Inside the sonicator's generator two TO-247 transistors stand side by side against a heat sink, each on a 0.3 mm silicone pad. I want one piece that presses both home, at about 100 N each, so that their heat gets through the pads.

Take the single M3 screw between them as datum. The transistor bodies are 16 mm wide, 21 mm high and 5 mm thick, with their centres 17.5 mm to the left and right. Their lower edges are 9.5 mm below the screw, and the leads come out there, at up to 325 V dc. The clamp is earthed through the screw, so keep it away from them.

The sink may reach 65 °C; the bay is dry, with room air blown through. A fitter puts the piece in from above with hand tools, after the sink is fixed. The run is 1,500 a year, one in each generator.

One screw between two transistors makes this a small beam, and its thickness is the size that matters. Each side carries 100 N at 17.5 mm, or 1,750 N mm, and the weakest section is at the screw hole, where 12 − 3.4 = 8.6 mm of width is left. At 3 mm thick the stress is 1,750 / (8.6 × 3² / 6) = 136 MPa, well under the 235 MPa at which S235 yields. At 2 mm it would be 305 MPa, and the bar would stay bent and lose its grip.

The bar is 51 mm long, which takes it to the outer edges of both bodies. Its 12 mm width ends 3.5 mm above their lower edges, so the earthed steel stays off the live leads.

It is a flat blank with one 3.4 mm hole, so I laser-cut it from plate and need no bend or tool. Tumbling takes off the burrs, and zinc plating keeps it from rusting.

The model, in build123d:

```python
"""Transistor clamp."""

from build123d import *

CLEAR = {3: 3.4, 4: 4.5, 5: 5.5}
FET_BAR = (12, 51, 2, 3)
CUT = Mode.SUBTRACT


def barrel(d, z0, z1, mode=Mode.ADD, at=((0, 0),)):
    with Locations(*[(x, y, (z0 + z1) / 2) for x, y in at]):
        Cylinder(d / 2, z1 - z0, mode=mode)


def slab(w, h, r, t):
    with BuildPart() as p:
        with BuildSketch():
            RectangleRounded(w, h, r)
        extrude(amount=t)
    return p.part


with BuildPart() as p:
    add(slab(*FET_BAR))
    barrel(CLEAR[3], 0, FET_BAR[3], CUT)

result = p.part
```
